A blade gauge needs the front half of its 108 x 22 mm bar, which guides two sprung sliders, lets a blade 7.5 mm thick through, and shows a millimetre rule for lengths up to 80 mm. Measured from the bar's middle on its front face (x along, y toward the reading head, z outward), the back half meets it at z = -4 and has 3.8 mm sockets, 1 mm deep, at (±50.7, 0), (0, -7.75), (0, 8.35) and (±21, 8.35), with 1.7 x 4.5 mm screws seated at z = -5.9; the sliders have wings 11 mm wide at z = -4.1 to -2.4 and necks 8.6 mm wide, and their ends must stop at x = ±5.4 and ±48.9. Each slider's 3.2 mm spring lies at y = -7.75, z = -3.25, on a lug that reaches x = ±52.1, and pulls up to 2.6 N toward the middle, while the head seats against the side at y = 11, at x = ±25.3; a finger may push 50 N on the head, 24.7 mm from the middle, or on a slider at its stop, and 20,000 are made a year.

Everything that sets the blade's line belongs in one moulding, so this half alone guides the necks, in a slot 8.8 mm wide with 0.1 mm a side. I choose ABS, injection-moulded, with groove and channel open toward the seam so that no side core is needed.

The groove narrows at x = ±5.4 to stop the wings inward. At the ends, the screw bosses have 2 mm flats that stop the sliders at ±48.9 mm. Two 1.5 mm posts at x = ±3.6 take the springs' hooks; 2.6 N acting 1.75 mm from the root bends them to about 14 MPa.

The rail beside the head is cored with 22 small pockets. The 1 mm ribs between them stiffen it against the head's twist, without a thick lump of plastic. The rule is 100 mm long, as V grooves 0.2 mm deep cut by the mould, so it cannot rub off as print would.

The part in CadQuery (millimetres):

```python
"""Front frame."""

import cadquery as cq

DRAFT, FINE_DRAFT = 1, 0.5
PLAY = 0.2  # a side, where mouldings run
FIT = 0.1  # a side, where mouldings locate
SHORT_SCREW = 4.5
SCREW_HEAD_H = 0.6
PILOT_D = 1.35
PILOT_SPARE = 0.5
BOSS_D = 3.6
SINK_DEPTH = SCREW_HEAD_H
SINK_FLOOR = 0.9
BAR_L, BAR_W, BAR_T, BAR_R, BAR_EDGE, BAR_DRAFT = 108, 22, 6.5, 3, 0.8, 3
SEAM_Z = -4  # where the frames meet
SLOT_L, SLOT_W, SLOT_CUT_L, SLOT_CUT_W, SLOT_R, SLOT_EDGE = 96.4, 8.8, 3, 1.25, 1, 0.7
SCALE_L, TICK_Y, TICK_W, TICK_SHORT, TICK_MID, TICK_LONG = 100, -9.7, 0.4, 1.3, 1.7, 2.3
LIP, WALL, RIB = 2.2, 1.5, 1
GROOVE_Y, CHANNEL_W, STOP_W, POST_X, POST_D = 5.7, 3.5, 2, 3.6, 1.5
CHANNEL_Y = WALL + CHANNEL_W / 2 - BAR_W / 2  # both springs lie in the rail that bears the rule
RAIL_Y = (GROOVE_Y + BAR_W / 2) / 2  # the other rail carries the head
CORE_L, CORE_W, CORE_COUNT, RAIL_SCREWS = 3.2, 2.5, 12, (-5, 0, 5)  # its pockets each side, and those that give way to screws
FRAME_SEAT_Z = -BAR_T + SINK_DEPTH
JAW_IN = 5.4
JAW_OUT = 23.4
TRAVEL = 25.5
END_BOSS_X = JAW_OUT + TRAVEL + BOSS_D / 2  # the end bosses stop the sliders
FRAME_SCREWS = [(END_BOSS_X, 0), (-END_BOSS_X, 0), (0, CHANNEL_Y), *[(n * (CORE_L + RIB), RAIL_Y) for n in RAIL_SCREWS]]
ROOT_R = 0.5


def level(z):
    return cq.Workplane("XY", origin=(0, 0, z))


def slot_outline(width):
    x, y = SLOT_L / 2, width / 2
    cut_x, cut_y = x - SLOT_CUT_L, y - SLOT_CUT_W
    points = [
        (cut_x, y), (x, cut_y), (x, -cut_y), (cut_x, -y),
        (-cut_x, -y), (-x, -cut_y), (-x, cut_y), (-cut_x, y),
    ]
    return cq.Sketch().polygon([*points, points[0]]).vertices().fillet(SLOT_R)


def groove_outline():
    """The room between the frames' lips, for the sliders' wings. Its narrow middle is their inner stop."""
    end = BAR_L / 2 - WALL - FIT
    y = SLOT_W / 2 + PLAY
    return [
        (JAW_IN, y), (JAW_IN, GROOVE_Y), (end, GROOVE_Y),
        (end, CHANNEL_Y), (JAW_IN, CHANNEL_Y), (JAW_IN, -y),
        (-JAW_IN, -y), (-JAW_IN, CHANNEL_Y), (-end, CHANNEL_Y),
        (-end, GROOVE_Y), (-JAW_IN, GROOVE_Y), (-JAW_IN, y),
    ]


def channel_outline():
    """The room for the springs and the sliders' lugs."""
    return (
        cq.Sketch()
        .push([(0, CHANNEL_Y)])
        .rect(BAR_L - 2 * WALL, CHANNEL_W)
        .reset()
        .vertices("<Y")
        .fillet(RIB)
        .reset()
    )


bar = cq.Sketch().rect(BAR_L, BAR_W).vertices().fillet(BAR_R)
frame = (
    level(SEAM_Z)
    .placeSketch(bar)
    .extrude(-SEAM_Z, taper=BAR_DRAFT)
    .faces(">Z")
    .edges()
    .fillet(BAR_EDGE)
)
frame = frame.cut(level(SEAM_Z).polyline(groove_outline()).close().extrude(-LIP - SEAM_Z, taper=DRAFT))

channel = channel_outline().rect(BOSS_D, BAR_W, mode="s")
cores = (
    cq.Sketch()
    .push([(n * (CORE_L + RIB), RAIL_Y) for n in range(-CORE_COUNT, CORE_COUNT + 1) if n not in RAIL_SCREWS])
    .rect(CORE_L, CORE_W)  # the ribs between them stiffen the rail against twist
    .reset()
    .vertices()
    .fillet(ROOT_R)
)
for outline in (channel, cores):
    frame = frame.cut(level(SEAM_Z).placeSketch(outline).extrude(-WALL - SEAM_Z, taper=FINE_DRAFT))

frame = frame.cut(level(-LIP).placeSketch(slot_outline(SLOT_W)).extrude(LIP, taper=-DRAFT))
frame = (
    frame.faces(">Z")
    .edges(cq.selectors.BoxSelector((-SLOT_L / 2 - 1, -SLOT_W / 2 - 1, -1), (SLOT_L / 2 + 1, SLOT_W / 2 + 1, 1)))
    .fillet(SLOT_EDGE)
)

# Posts for the springs' hooks
frame = frame.union(
    cq.Workplane("YX", origin=(0, 0, -WALL))
    .pushPoints([(CHANNEL_Y, POST_X), (CHANNEL_Y, -POST_X)])
    .circle(POST_D / 2)
    .extrude(BAR_T - 2 * WALL - FIT, taper=FINE_DRAFT)
)

# Bosses, joined to the wall, whose ends enter the rear frame
boss_outline = (
    cq.Sketch()
    .circle(BOSS_D / 2)
    .push([((BOSS_D / 2 + PLAY) / 2, 0)])
    .rect(BOSS_D / 2 + PLAY, BOSS_D)
    .reset()
    .rect(BOSS_D, STOP_W)  # flat faces for the sliders to meet
    .clean()
)
end_boss = (
    level(SEAM_Z)
    .placeSketch(boss_outline)
    .extrude(-LIP - SEAM_Z)
    .translate((END_BOSS_X, 0, 0))
)
frame = frame.union(end_boss).union(end_boss.rotate((0, 0, 0), (0, 0, 1), 180))
frame = frame.union(
    level(FRAME_SEAT_Z + SINK_FLOOR)
    .pushPoints(FRAME_SCREWS)
    .cylinder(SEAM_Z - FRAME_SEAT_Z - SINK_FLOOR, BOSS_D / 2, centered=(True, True, False))
)
frame = frame.cut(
    level(FRAME_SEAT_Z + SINK_FLOOR)
    .pushPoints(FRAME_SCREWS)
    .circle(PILOT_D / 2)
    .extrude(SHORT_SCREW - SINK_FLOOR + PILOT_SPARE, taper=FINE_DRAFT)
)

# The rule's ticks: V grooves at each millimetre, longer at each half and whole centimetre
for pitch, length in ((1, TICK_SHORT), (5, TICK_MID), (10, TICK_LONG)):
    frame = frame.cut(
        cq.Workplane("XZ", origin=(0, TICK_Y, 0))
        .rarray(pitch, 1, SCALE_L // pitch + 1, 1)
        .polygon(4, TICK_W)
        .extrude(-length)
    )

result = frame
```
